A drone's battery pack needs a lid that is never opened again. Datum: the lid's seating face, y from the pack's front end; sizes in mm.

- The ABS case is 33 x 90 outside with 1.2 walls. Its front wall has a notch 12.2 wide for a socket, whose top lies 8.8 below the seat.
- The bay's ceiling is 1.5 above the seat, up to y = 81. Beyond that the pack is in the open, where fingers pull it.
- Cells under foam fill the space below from y = 10 to 73 and may swell.
- A Micro-USB socket faces up at y = 4.2, its mouth 1.1 below the seat; the plug's grip is 10.6 x 8.5 and must come close to it.
- A latch spring, 3.1 inside, presses on the lid at y = 82.1 with up to 5.2 N. The latch, with a peg 12 long inside the spring, must stop after 2.6 of travel. Its seat is 26.7 below.
- 50,000 packs a year.

The lid is moulded in the case's own plastic, ABS, so the two can be welded. A ridge 0.6 mm wide and 0.3 mm high follows the rim; the weld melts it and lets the lid down on to the case.

The plate is 1.2 mm thick, which leaves at least 0.3 mm under the bay's ceiling. Grip ribs 0.6 mm high would jam there, so they stand only on the end that stays outside. The lip that centres the lid runs round the two ends only, because the swelling cells need the middle.

A tongue 12 mm wide reaches down and closes the notch above the socket. A peg, 2.9 mm across and 11.75 mm long, centres the spring. It also stops the latch. Once the weld has let the lid down by 0.3 mm, the latch's seat lies 26.4 mm below it; less the latch's peg of 12.05 mm and the lid's of 11.75 mm, that leaves the 2.6 mm of travel. A lid's peg as long as the latch's would leave only 2.3 mm.

Round the USB opening a well 0.7 mm deep and 11 mm wide lets the plug's grip sink in. The plate is thickened below it by the same amount.

CAD program (build123d, mm):

```python
"""Battery lid. Its tongue closes the socket's notch and its peg is the latch's upper stop. Its lip lies at the ends only, clear of the cells.
Drawn in its place in the drone, before the weld: the seating face is at z = 56.3 and the pack's front end at y = -4."""

import math
from build123d import *

WALL = 1.2
DRAFT = 1.0
FINE_DRAFT = 0.6  # bores, posts and the battery case
FIT = 0.1  # between pieces that don't move on each other
FAR = 200  # reach of a trimming cut
PACK_W, PACK_Y, PACK_Z = 33, (-4, 86), (27.2, 57.5)
DIRECTOR = (0.6, 0.3)  # width and height of the lid's energy director
PACK_BOARD = (29, 26.2, 1)
PACK_BOARD_Y = 2.5
USB_X = 0
USB_WELL = (5.5, 4.4, 0.7)  # half width, reach behind the socket, depth
PLUG = (14, 6, 7)
PLUG_Z = 44
PACK_NOSE = 1.5
MOUTH_CHAMFER = 0.6
GRIP_RIBS, GRIP_RIB = (79.4, 81.3, 83.2), (1.1, 0.6)
LATCH_Y = (71.9, 84.3)
LATCH_TRAVEL = 2.6
LATCH_PEG_D = 2.9


def tan(degrees):
    return math.tan(math.radians(degrees))


PACK_FLOOR, LID_Z = PACK_Z[0] + WALL, PACK_Z[1] - WALL
LATCH_SEAT_Z = PACK_FLOOR + WALL
LATCH_SPRING_L = LID_Z - LATCH_SEAT_Z
CUT = Mode.SUBTRACT


def outline(corners, inset=0.0):
    """A polygon of (x, y) or (x, y, radius), anticlockwise, with its sides moved in by inset."""
    points = [Vector(c[0], c[1]) for c in corners]
    runs = []
    for k, corner in enumerate(corners):
        a, b = (points[k] - points[k - 1]).normalized(), (points[(k + 1) % len(points)] - points[k]).normalized()
        turn = math.atan2(a.cross(b).Z, a.dot(b))
        inward = Vector(-(a + b).Y, (a + b).X).normalized()
        p = points[k] + inward * (inset / math.cos(turn / 2))
        if len(corner) == 2:
            runs.append([p])
            continue
        r = max(corner[2] - inset * math.copysign(1, turn), 0.1)
        reach, sag = r * math.tan(abs(turn) / 2), r * (1 / math.cos(turn / 2) - 1)
        runs.append([p - a * reach, p + inward * math.copysign(sag, turn), p + b * reach])
    edges = []
    for before, run in zip(runs[-1:] + runs, runs):
        edges.append(Edge.make_line(before[-1], run[0]))
        if len(run) == 3:
            edges.append(Edge.make_three_point_arc(*run))
    return Face(Wire(edges))


def span(x0, x1, y0, y1, r=None):
    return [(*p, r) if r else p for p in ((x0, y0), (x1, y0), (x1, y1), (x0, y1))]


def rect(w, h, r=None, at=(0, 0)):
    return span(at[0] - w / 2, at[0] + w / 2, at[1] - h / 2, at[1] + h / 2, r)


def stack(corners, levels, on=Plane.XY, mode=Mode.ADD):
    """A ruled loft of one outline through (height, inset) levels."""
    return loft([on.offset(z) * outline(corners, inset) for z, inset in levels], ruled=True, mode=mode)


def prism(corners, z0, z1, lean=DRAFT, inset=0.0, on=Plane.XY, mode=Mode.ADD):
    """An outline at z0, drawn to z1 with its sides leaning in."""
    if not lean:
        return extrude(on.offset(z0) * outline(corners, inset), amount=z1 - z0, dir=on.z_dir, mode=mode)
    return stack(corners, [(z0, inset), (z1, inset + abs(z1 - z0) * tan(lean))], on, mode)


def posts(points, d, z0, z1, lean=DRAFT, on=Plane.XY, mode=Mode.ADD):
    """Round posts or holes, d across at z0 and leaning in toward z1."""
    r, h = d / 2, abs(z1 - z0)
    planes = [Plane(on.from_local_coords((*p, z0)), on.x_dir, on.z_dir * (z1 - z0)) for p in points]
    solids = [Solid.make_cone(r, r - h * tan(lean), h, p) if lean else Solid.make_cylinder(r, h, p) for p in planes]
    return add(solids, mode=mode)


def profile_x(corners, reach=FAR, mode=Mode.ADD):
    """A side view (y, z), drawn to both sides along x."""
    return prism(corners, -reach, reach, 0, on=Plane.YZ, mode=mode)


PACK = span(-PACK_W / 2, PACK_W / 2, *PACK_Y, 2)
CASE_RIM = LID_Z - DIRECTOR[1]  # the lid is drawn on its energy director; the weld melts that and lets the lid down
SOCKET = (PLUG[0] - 2, PLUG[2])
SOCKET_NOTCH = span(-SOCKET[0] / 2 - FIT, SOCKET[0] / 2 + FIT, PACK_Y[0] - 2, PACK_Y[0] + 3)
LATCH_SPRING_Y = sum(LATCH_Y) / 2
LATCH_PEG_L = (LATCH_SPRING_L - LATCH_TRAVEL) / 2


def nose_chamfer(z, rise, run, y=PACK_Y[0]):
    """Takes off the pack's front edge at height z."""
    profile_x([(y - run, z + 2 * rise), (y - run, z - rise), (y + 2 * run, z - rise)][::1 if rise > 0 else -1], mode=CUT)


(half, reach, sunk), usb_y = USB_WELL, PACK_BOARD_Y - PACK_BOARD[2] - 1.3
(w, h), lip_z = DIRECTOR, CASE_RIM - 1
with BuildPart() as lip:
    prism(PACK, LID_Z, lip_z, 3, WALL + FIT)
    prism(PACK, lip_z, LID_Z, 3, WALL + FIT + 1, mode=CUT)
    prism(span(-FAR, FAR, PACK_BOARD_Y - PACK_BOARD[2] - 0.5, LATCH_Y[0] - 1), lip_z, LID_Z, 0, mode=CUT)
with BuildPart() as director:
    stack(PACK, [(LID_Z, (WALL - w) / 2), (CASE_RIM, (WALL - FIT) / 2)])
    stack(PACK, [(LID_Z, (WALL + w) / 2), (CASE_RIM, (WALL + FIT) / 2)], mode=CUT)
    prism(SOCKET_NOTCH, CASE_RIM, LID_Z, 0, mode=CUT)
with BuildPart() as lid:
    prism(PACK, LID_Z, PACK_Z[1])
    nose_chamfer(PACK_Z[1], -MOUTH_CHAMFER, PACK_NOSE)
    add([lip.part, director.part])
    for y in GRIP_RIBS:
        prism(rect(PACK_W - 8, GRIP_RIB[0], 0.4, (0, y)), PACK_Z[1], PACK_Z[1] + GRIP_RIB[1], 5)
    prism(span(-SOCKET[0] / 2, SOCKET[0] / 2, PACK_Y[0], PACK_Y[0] + 1.4), LID_Z, PLUG_Z + SOCKET[1] / 2 + FIT + h, FINE_DRAFT)
    posts([(0, LATCH_SPRING_Y)], LATCH_PEG_D, LID_Z, LID_Z - LATCH_PEG_L + h, FINE_DRAFT)  # shorter than the latch's peg by what the weld lets the lid down
    # USB Micro-B: the well takes the plug's 10.6 x 8.5 grip to within 1.3 of the socket's mouth, once the weld has let the lid down
    prism(span(USB_X - half - 1, USB_X + half + 1, PACK_Y[0] + WALL + FIT, usb_y + reach + 1), LID_Z, LID_Z - sunk)
    prism(span(USB_X - half, USB_X + half, PACK_Y[0] - 2, usb_y + reach, 1), PACK_Z[1] - sunk, PACK_Z[1], -DRAFT, mode=CUT)
    prism(rect(8.6, 3.4, 0.8, (USB_X, usb_y)), lip_z, PACK_Z[1], 0, mode=CUT)

result = lid.part
```
